Needed: one blade of a two-blade folding propeller, 584 mm in diameter, that turns clockwise seen from above.

- It pivots on a vertical axis 20 mm from the rotor's axis; the other blade's pivot is opposite.
- The pivot runs in an aluminium eye that the blade must hold: 7 mm high, 8 mm bore, two flanges 18 mm across with a 12 mm waist, 4.4 mm high, between them.
- Hub and top plate are 18 mm wide and leave 9.6 mm between them for eye and washers.
- Pitch about 223 mm. At 6,200 rpm each blade lifts 46 N.
- The shop can't fill this sort of section thinner than 0.8 mm.
- Outdoors, wet with spray. 3,000 a year.

At 3,000 a year a mould pays, and it can form the root round the eye's waist, so the flanges hold the blade without screws. Glass-filled nylon gives the stiffness.

The root is 28 mm wide and 4.4 thick, flush between the flanges. The blade weighs 32 g with its centre 115 mm from the rotor's axis, so it pulls 0.032 x 0.115 x 649² = 1.55 kN. Beside the eye 16 x 4.4 mm of nylon carries that, at 22 MPa.

The blade rises 8 mm toward its tip. The outward pull on that rise bends the root down with about 7.5 N m, which nearly cancels the 8 N m of lift. Both grow with speed squared, so the balance holds at any speed.

From 110 mm off the rotor's axis outward, the twist falls from 17 degrees to 7 at the tip, to keep the pitch. The section is a cambered aerofoil with a round nose. Its tail leans with twist and camber: 0.8 mm measured upright would be only 0.75 mm square to the skin where the twist is 19 degrees, 0.05 mm less than the shop can fill. So the tail is 0.9 mm upright, which leaves 0.84 mm there. At the next station inward it is 1.2 mm, so that the smooth skin doesn't dip thinner between the two. A small flat on the root's end takes the gate.

The part in FreeCAD (millimetres):

```python
"""Blade cw. The origin is on the pivot's axis, 20 mm from the rotor's, halfway up the eye; the blade points along +x, and z is up."""

import math
import FreeCAD as App
import Part
from FreeCAD import Vector


def tan(degrees):
    return math.tan(math.radians(degrees))


PROP_D = 584
PIVOT_R = 20
ROOT_T = 4.4
ROOT_HALF = 14
ROOT_FLAT = 13.7
EYE_D = 12
CAMBER, CHORDS = 0.03, (0.04, 0.12, 0.28, 0.48, 0.68, 0.85, 1)
TAIL_T = 0.9  # upright; square to the leaning skin it leaves 0.84, and this nylon fills 0.8
BLADE = [(ROOT_HALF, ROOT_HALF, -ROOT_HALF, 0, ROOT_T, 0, ROOT_T), (24, 15, -19, 7, 4.3, 0, 2.4), (37, 17, -24, 15, 4.2, 1, 1.2), (57, 19, -27, 19, 4, 2.5, TAIL_T), (90, 18, -26, 17, 3.6, 4, TAIL_T),
         (130, 16, -22, 14, 3.1, 5, TAIL_T), (170, 13, -18, 11, 2.6, 6, TAIL_T), (210, 11, -14, 9, 2.1, 7, TAIL_T), (240, 8, -12, 8, 1.7, 7.5, TAIL_T), (262, 5, -10, 7, 1.4, 8, TAIL_T),
         (PROP_D / 2 - PIVOT_R, 1, -8, 7, 1.2, 8, TAIL_T)]


def aerofoil(station, hand):
    """A blade's section as (point of the mean line, half thickness): the nose, then each of CHORDS. At the root it is a plain bar."""
    span, lead, trail, twist, thick, rise, tail = station
    points = []
    for t in (0, *CHORDS):
        if twist:
            full = 10 * (0.2969 * t ** 0.5 - 0.126 * t - 0.3516 * t ** 2 + 0.2843 * t ** 3 - 0.1036 * t ** 4)
            y = lead + (trail - lead) * t
            points.append((Vector(span, hand * y, rise + y * tan(twist) + 4 * CAMBER * (lead - trail) * (t * (1 - t) - 0.2)), (thick * full + tail * t ** 2) / 2))
        else:
            points.append((Vector(span, hand * (lead + (trail - lead) * max(t - CHORDS[0], 0) / (1 - CHORDS[0])), rise), thick / 2))
    return points


def spline(points, parameters):
    curve = Part.BSplineCurve()
    curve.interpolate(Points=points, Parameters=parameters)
    return curve.toShape()


def blade(hand):
    """hand: 1 turns anticlockwise seen from above, -1 clockwise."""
    sections = []
    for station in BLADE:
        (nose, _), *points = aerofoil(station, hand)
        upper, lower = ([mean + Vector(0, 0, side * half) for mean, half in points] for side in (1, -1))
        back = spline(upper, list(CHORDS))
        face = spline(lower[::-1], [1 - t for t in CHORDS[::-1]])
        up = Vector(0, 0, 1)
        ways = [face.tangentAt(face.LastParameter), up, back.tangentAt(back.FirstParameter)] if station[3] else [up] * 3
        reach = (nose - upper[0]).Length
        # a third of each tangent sets the poles beside its point
        start, middle, end = [way * (reach / 3) for way in ways]
        round_nose = Part.BSplineCurve()
        round_nose.buildFromPolesMultsKnots(
            [lower[0], lower[0] + start, nose - middle, nose + middle, upper[0] - end, upper[0]],
            [4, 2, 4], [0, 1, 2], False, 3)
        sections.append(Part.Wire([back, Part.LineSegment(upper[-1], lower[-1]).toShape(), face, round_nose.toShape()]))
    wing = Part.makeLoft(sections, True, False, False, 8)

    z = -ROOT_T / 2
    arc = Part.Arc(Vector(0, ROOT_HALF, z), Vector(-ROOT_HALF, 0, z), Vector(0, -ROOT_HALF, z)).toShape()
    sides = Part.makePolygon([Vector(0, -ROOT_HALF, z), Vector(BLADE[0][0], -ROOT_HALF, z),
                              Vector(BLADE[0][0], ROOT_HALF, z), Vector(0, ROOT_HALF, z)])
    root = Part.Face(Part.Wire([arc, *sides.Edges])).extrude(Vector(0, 0, ROOT_T))
    root = root.cut(Part.makeCylinder(EYE_D / 2, ROOT_T + 2, Vector(0, 0, z - 1)))
    # a flat for the gate
    root = root.cut(Part.makeBox(2, 10, ROOT_T + 2, Vector(-ROOT_FLAT - 2, -5, z - 1)))
    return wing.fuse(root).removeSplitter()


result = blade(1).mirror(Vector(0, 0, 0), Vector(0, 1, 0))
Part.show(result)
```
